The fore half of a model ship's keel, 20 a year. The ship turns on a vertical pivot tube, outdoors. Positions are (ahead of the tube's axis, above the keel's bottom), in mm.

- Pivot tube: 45 outside, wall 2, with 5.2 holes in its fore side at heights 70 and 190.
- Deck: 1 thick, underside at 227, from the tube to a bulkhead face at 350. A slot 20.25 long is centred at 200.
- Forecastle floor: underside from (346, 372), rising 6 degrees forward. A slot 3.25 wide runs along its middle from 432.8 to 473.7 ahead.
- Foremast: 12 diameter, heel at (418, 310), leaning 4 degrees forward.
- Bowsprit: 10 diameter, heel at (446, 389), 58 degrees from upright.
- Hull sides: soldered to both faces; lower edge through (0, 8), (150, 30), (290, 98), (390, 192), (452, 300).
- Figurehead: a cheek on each face, from 476 to 567 ahead and 331 to 440 high.

The fore end weighs about 7 kg, centred 400 ahead.

Everything here lies in the ship's centre plane, so one flat plate can locate it all. I cut it by laser from 3 mm brass, which takes both brazing and soft solder. The weight bends it with 27 Nm; where it meets the tube it is 227 mm deep, and the stress is only 1 MPa.

Two pegs, 4 mm high, enter the tube's holes: their 4 × 3 mm section measures 5 mm across its corners. A 20 mm tab passes through the deck and keeps the plate square. The foremast drops into an open slot about 70 mm deep. Ahead of it a horn rises some 40 mm through the forecastle floor and holds the bowsprit's heel over 34 mm.

The lower edge stands 7 to 10 mm outside the hull sides, so it shows as a keel and gives the solder a ledge. At the bow the outline becomes the figurehead's core.

The model, in FreeCAD:

```python
"""Stem plate."""

from math import radians, tan
import FreeCAD as App
import Part
from FreeCAD import Vector

CUT = 0.25
PLATE = 3
TUBE_D = 45
TUBE_WALL = 2
STEM = [(129, 16), (249, 63), (330, 119), (410, 205), (452, 276), (476, 335)]
FIGURE = [(476, 335), (486, 331), (505, 356), (537, 368), (541, 384), (554, 398), (567, 422), (561, 440), (545, 435), (534, 415), (490, 392)]
DECK_Z, DECK_X = 227, (-198, 350)
PEG_W = 4
PEG_Z = (70, 190)
TAB = (20, 3)
STEM_TAB = 200
HORN = (10, 50, 117)  # the bowsprit's step on the stem plate: from, to ahead of the foremast, and top
CASTLE_RISE = 6
BOW_AT = (346, 372)
FOREMAST = ((418, 310), 4, 826, 12)
BOWSPRIT = ((446, 389), 58, 402, 10)


def bow_floor(x):
    return x, BOW_AT[1] + (x - BOW_AT[0]) * tan(radians(CASTLE_RISE))


def along(spar, body):
    """Set a body drawn at the origin on the heel of a mast or spar, leaning with it."""
    return body.rotated(Vector(0, 0, 0), Vector(0, 0, 1), -spar[1]).translated(Vector(*spar[0], 0))


def mast_step(spar):
    """The slot in a keel plate that holds the heel of a mast or spar."""
    width = spar[3] + CUT
    return along(spar, Part.makeBox(width, 100, PLATE, Vector(-width / 2, 0, 0)))


root, bulkhead = TUBE_D / 2, DECK_X[1] + PLATE

stem = Part.BSplineCurve()
stem.interpolate([Vector(x, y, 0) for x, y in [(root, 0), *STEM]])
outline = Part.makePolygon([
    Vector(x, y, 0)
    for x, y in [
        *FIGURE,
        bow_floor(FIGURE[-1][0] - 4),
        bow_floor(bulkhead),
        (bulkhead, DECK_Z),
        (root, DECK_Z),
        (root, 0),
    ]
])
plate = Part.Face(Part.Wire([stem.toShape(), *outline.Edges])).extrude(Vector(0, 0, PLATE))

# pegs for the pivot tube, and the tab for the deck
pegs = [Part.makeBox(2 * TUBE_WALL, PEG_W, PLATE, Vector(root - TUBE_WALL, z - PEG_W / 2, 0)) for z in PEG_Z]
tab = Part.makeBox(TAB[0], 2 * TAB[1], PLATE, Vector(STEM_TAB - TAB[0] / 2, DECK_Z - TAB[1], 0))

horn = along(
    FOREMAST,
    Part.makeBox(HORN[1] - HORN[0], HORN[2] / 2, PLATE, Vector(HORN[0], HORN[2] / 2, 0)),
)

result = (
    plate.multiFuse([*pegs, tab, horn])
    .cut(mast_step(FOREMAST))
    .cut(mast_step(BOWSPRIT))
    .removeSplitter()
)
Part.show(result)
```
